Four leads in a soft 13 mm sleeve run through a robot's hollow forearm to plugs in the wrist. The forearm turns 180° each way against the elbow, and that twist has to stay in the 450 mm of sleeve behind the forearm's tip and never reach the plugs. Something in the tip must grip the sleeve. The tip has a clean bore of 52 mm diameter, 15 mm deep from its open end; the cast passage behind it widens. The plugs are already on the leads and won't pass a snug hole beside the other leads, so the piece has to go on from the side. It comes out by hand when the leads are changed. Warm, dusty air, no oil; we fit 600 a year.

Gripping without a clamp calls for something elastic that is squeezed between bore and sleeve. A disc of chloroprene rubber does that with no other part, and it can be pulled out by hand.

It is 53 mm across for the 52 mm bore, and its hole is 12 mm for the 13 mm sleeve. Pressed in, it bears on both with about 0.5 mm of squeeze all round, and friction holds the sleeve against the twist.

One slit runs from the hole to the rim, so the disc opens and goes round the sleeve after the plugs have passed. The slit is only 0.4 mm wide. Pressing the disc into the smaller bore closes it.

The disc is 8 mm thick, which leaves 7 mm of the bore's depth free, so its position along the bore isn't critical. A flat shape like this is cut from sheet and needs no mould.

CAD program (CadQuery, mm):

```python
"""Sleeve grommet. It grips the wrist's sleeve in the tip of the forearm, so that the forearm's twist against the elbow doesn't reach the plugs."""

import cadquery as cq

WRIST_SLEEVE_D = 13
SLIT = 0.4
CONE_BORE = 52
GROMMET_T, GROMMET_SQUEEZE = 8, 1

slit = (
    cq.Workplane("XY")
    .center(-CONE_BORE / 2, 0)
    .rect(CONE_BORE, SLIT)
    .extrude(GROMMET_T)
)

result = (
    cq.Workplane("XY")
    .circle((CONE_BORE + GROMMET_SQUEEZE) / 2)
    .circle((WRIST_SLEEVE_D - GROMMET_SQUEEZE) / 2)
    .extrude(GROMMET_T)
    .cut(slit)
)
```
